Design the ring that bolts a CF63 window to the front of a vacuum chamber. A separate insert carries the knife edge and seals; the ring stays on the air side, backs the insert and centres the copper gasket.

Depths are behind the flange face.

- **Window:** ISO 3669, 114 mm across and 17.5 mm thick, with eight M8 screws on 92.2 mm. The holes straddle the horizontal centre line. The gasket recess is 82.5 mm across.
- **Insert:** 82.4 mm across, its back at 10.5 mm and its rim at 1.6 mm.
- **Neck:** 304L tube, 63.5 mm outside as drawn, entering from behind. The ring is fixed to it.
- **Room:** the chamber wall lies at 40.5 mm; nuts go in between.
- **Load:** the gasket needs an estimated 350 N per mm round a 77.2 mm knife, also during bakes at 150 °C.
- **Leak test:** helium must reach the tightened gasket's underside, at 1.0 mm.

The maker turns 50 a year and has no face-grooving tools.

With the knife on its own insert, the ring needs only a plain stepped bore, which an ordinary boring tool can cut. It is turned from 304L, which welds to the neck and expands with it in the bake.

The 82.5 mm seat is 10.5 mm deep. Its wall centres the gasket and its floor takes the insert's thrust, so no weld carries the gasket's load. The floor is 7 mm thick. In shear at the seat wall it sees 350 x 77.2/(82.5 x 7) = 47 MPa, well within what 304L bears.

The rear bore is 63.9 mm, 0.4 mm over the drawn tube, with a 0.5 mm lead-in so that the ring slides on.

Only 0.65 mm of steel separates each 8.4 mm hole from the seat. The holes are therefore drilled first and the seat bored afterwards, so that its wall ends up round.

Two opposed grooves cross the face, 1.5 mm wide and deep. They open 0.5 mm below the gasket's underside and let helium in.

Behind the ring 23 mm remains for nuts.

CAD program (build123d, mm):

```python
"""Front flange."""

from collections import namedtuple
from build123d import *

STOCK_PLAY = 0.4  # round a tube as drawn
Tube = namedtuple("Tube", "d wall play", defaults=[STOCK_PLAY])
FRONT = Tube(63.5, 1.6)  # 2 1/2 inch tube, wall
EDGE = 0.5  # chamfer on the rims, and lead-in of the rear bore
CF = namedtuple("CF", "d thick holes hole circle recess knife bore seat socket tube")
CF63 = CF(d=114, thick=17.5, holes=8, hole=8.4, circle=92.2, recess=82.5, knife=77.2, bore=61.2, seat=10.5, socket=9.5, tube=FRONT)
LEAK_GROOVE_WIDTH = 1.5
LEAK_GROOVE_DEPTH = 1.5  # opens under the tightened gasket
DOWN = (Align.CENTER, Align.CENTER, Align.MAX)


def socket_d(tube):
    return tube.d + tube.play


def bolt_holes(cf):
    """The holes straddle the leak grooves, which lie along x."""
    return PolarLocations(cf.circle / 2, cf.holes, 180 / cf.holes)


cf = CF63

with BuildPart() as ring:
    Cylinder(cf.d / 2, cf.thick, align=DOWN)
    Hole(socket_d(cf.tube) / 2)
    chamfer(ring.edges().filter_by(GeomType.CIRCLE), EDGE)
    Hole(cf.recess / 2, cf.seat)
    with bolt_holes(cf):
        Hole(cf.hole / 2)
    Box(cf.d, LEAK_GROOVE_WIDTH, LEAK_GROOVE_DEPTH, align=DOWN, mode=Mode.SUBTRACT)

result = ring.part
```
